A child's magnetic drawing board needs a surround for its screen that also keeps the screen panel pressed on its seat, under a palm leaning with 50 N. Heights are from the table and positions from the screen's centre: the panel is 188 × 129 mm, with a flat 3 mm rim whose top is at 17.1 mm and a raised front at 18.4 mm that must stay unloaded; the frame's deck is at 21 mm, and the eraser clears 170 × 111 mm. Screws 2.6 × 10 come up through towers that end at 14 mm, at (±72, 69), (±98.5, −20) and (±98.5, −54), inside 5.9 mm sleeves, and the frame's narrow front strip has 2.42 mm bores at (0 and ±50, −67.5) by which it must be tied; 200,000 a year.

Only the panel's rim may be pressed, so one continuous rib, 1.2 mm wide at its foot, lands there. The outer skirt and the screw bosses stop 0.2 mm short of the deck and the towers, which leaves the screws some travel to keep the rim tight.

The window is 164 × 108 mm, inside the cleared area by 3 mm at each end and 1.5 mm above and below. Its lip ends 0.3 mm over the screen, and its walls slope by 4 degrees.

The piece is an ABS injection moulding, hollow at the back, with a 1.8 mm skin. Six bosses, 5.2 to 5.4 mm thick, are cored for the screws' threads. Three 2.5 mm studs press into the front strip with 0.08 mm of interference and tie it to the bezel between the screws. The outer top edge and the window's edge are rounded to 1.5 mm for the child's hands.

The model, in CadQuery:

```python
"""Bezel."""

import math

import cadquery as cq

WALL, RIB, RIB_DRAFT, INSIDE_R = 1.8, 1.2, 0.6, 0.5
LEDGE_Z = 11
DECK_Z = 21
RAIL_H = 0.5
BEZEL = [(101.5, -70, 15), (104, -26, 150), (97, 7, 20), (97.5, 69.5, 10), (83, 69.5, 12), (0, 97, 245)]
BEZEL_Z, BEZEL_R, WINDOW_W, WINDOW_H, WINDOW_R, WINDOW_DRAFT, DRAW = 24.5, 1.5, 164, 108, 8.5, 4, 0.2
SCREWS = [(side * x, y) for x, y in [(72, 69), (98.5, -20), (98.5, -54)] for side in (-1, 1)]
PILOT_D = 2.1
BOSS_D = 5.4
BOSS_Z = 14
STUDS = [(x, -67.5) for x in (-50, 0, 50)]
STUD_D = 2.5
STUD_Z = 16.5
STROKE = WINDOW_W
SLIDER_Z = LEDGE_Z + RAIL_H
ARM_W = 10
NECK_T = 3
LIFT = 0.2
WELL_W, WELL_H = STROKE + ARM_W + 1, 116
SLOT_Z = SLIDER_Z + NECK_T + LIFT
SEAT_LAP = 3
PANEL_RIM = 3
CLAMP_IN = 2.4
FRONT_T = 0.3
BACK_T = 0.3
CELL_T = 1.3
BOND_T = 0.03
TRAY_R = 2
TRAY_GAP = 0.5
CORE_W, CORE_H = WELL_W + 2 * SEAT_LAP, WELL_H + 2 * SEAT_LAP
PANEL_W, PANEL_H = CORE_W + 2 * (TRAY_GAP + PANEL_RIM), CORE_H + 2 * (TRAY_GAP + PANEL_RIM)
PANEL_Z = SLOT_Z + WALL
CELL_Z = PANEL_Z + BACK_T
SCREEN_Z = CELL_Z + CELL_T + FRONT_T
LIP_Z = SCREEN_Z + 0.3  # the bezel's lip leaves the cells unloaded


def outline(corners, z, grow=0.0):
    """A symmetric wire at z from the right half's corners with their radii, grown all round."""
    corners = corners + [(-x, y, r) for x, y, r in reversed(corners) if x]
    points = [cq.Vector(x, y, z) for x, y, r in corners]
    arcs = []
    for i, (x, y, r) in enumerate(corners):
        point = points[i]
        back = (points[i - 1] - point).normalized()
        ahead = (points[(i + 1) % len(points)] - point).normalized()
        inward = (back + ahead).normalized()
        sine, cosine = (back - ahead).Length / 2, (back + ahead).Length / 2
        centre = point + inward * (r / sine)
        tangent = r * cosine / sine
        convex = ahead.cross(back).z > 0
        scale = 1 + grow / r if convex else 1 - grow / r
        arc = (point + back * tangent, centre - inward * r, point + ahead * tangent)
        arcs.append([centre + (p - centre) * scale for p in arc])
    edges = []
    for i, (start, middle, end) in enumerate(arcs):
        edges.append(cq.Edge.makeLine(arcs[i - 1][2], start))
        edges.append(cq.Edge.makeThreePointArc(start, middle, end))
    return cq.Wire.assembleEdges(edges)


def rounded(width, height, radius):
    """The right half's corners of a rectangle with round corners."""
    return [(width / 2, -height / 2, radius), (width / 2, height / 2, radius)]


def block(corners, z0, z1, grow=0.0, angle=0.0):
    """The outline, grown all round, as a solid from z0 to z1 with draft (negative: it widens upward)."""
    top_grow = grow - (z1 - z0) * math.tan(math.radians(angle))
    return cq.Workplane(cq.Solid.makeLoft([outline(corners, z0, grow), outline(corners, z1, top_grow)], True))


skirt_z, skin_z, rim_z = DECK_Z + DRAW, BEZEL_Z - WALL, CELL_Z + FRONT_T + BOND_T
window = rounded(WINDOW_W, WINDOW_H, WINDOW_R)
clamp = rounded(PANEL_W - 2 * CLAMP_IN, PANEL_H - 2 * CLAMP_IN, TRAY_R)

bezel = block(BEZEL, skirt_z, BEZEL_Z, angle=2).faces(">Z").edges().fillet(BEZEL_R)
bezel = bezel.cut(block(BEZEL, skirt_z, skin_z, -WALL, angle=2).faces(">Z").edges().fillet(INSIDE_R))

# rib that presses the panel's rim on its seat
bezel = bezel.union(block(clamp, rim_z, skin_z, RIB, -RIB_DRAFT))
bezel = bezel.cut(block(clamp, rim_z, skin_z, angle=RIB_DRAFT))

# window with its lip
bezel = bezel.union(block(window, LIP_Z, skin_z, WALL - 0.3, -WINDOW_DRAFT))
bezel = bezel.cut(block(window, LIP_Z, BEZEL_Z + 1, angle=-WINDOW_DRAFT))
window_edges = cq.selectors.BoxSelector(
    (-WINDOW_W / 2 - 2, -WINDOW_H / 2 - 2, skin_z), (WINDOW_W / 2 + 2, WINDOW_H / 2 + 2, BEZEL_Z + 1)
)
bezel = bezel.faces(">Z").edges(window_edges).fillet(BEZEL_R)

# screw bosses and studs
boss = cq.Solid.makeCone(BOSS_D / 2 - 0.1, BOSS_D / 2, skin_z - BOSS_Z - DRAW)
pilot = cq.Solid.makeCone(PILOT_D / 2 + 0.05, PILOT_D / 2 - 0.05, skin_z - BOSS_Z + 0.2)
screws = cq.Workplane("XY", origin=(0, 0, BOSS_Z + DRAW)).pushPoints(SCREWS)
bezel = bezel.union(screws.eachpoint(lambda loc: boss.moved(loc), True))
bezel = bezel.cut(screws.eachpoint(lambda loc: pilot.moved(loc), True))
studs = (
    cq.Workplane("XY", origin=(0, 0, STUD_Z))
    .pushPoints(STUDS)
    .circle(STUD_D / 2)
    .extrude(skin_z - STUD_Z)
    .edges("<Z")
    .fillet(INSIDE_R)
)
bezel = bezel.union(studs)

result = bezel
```
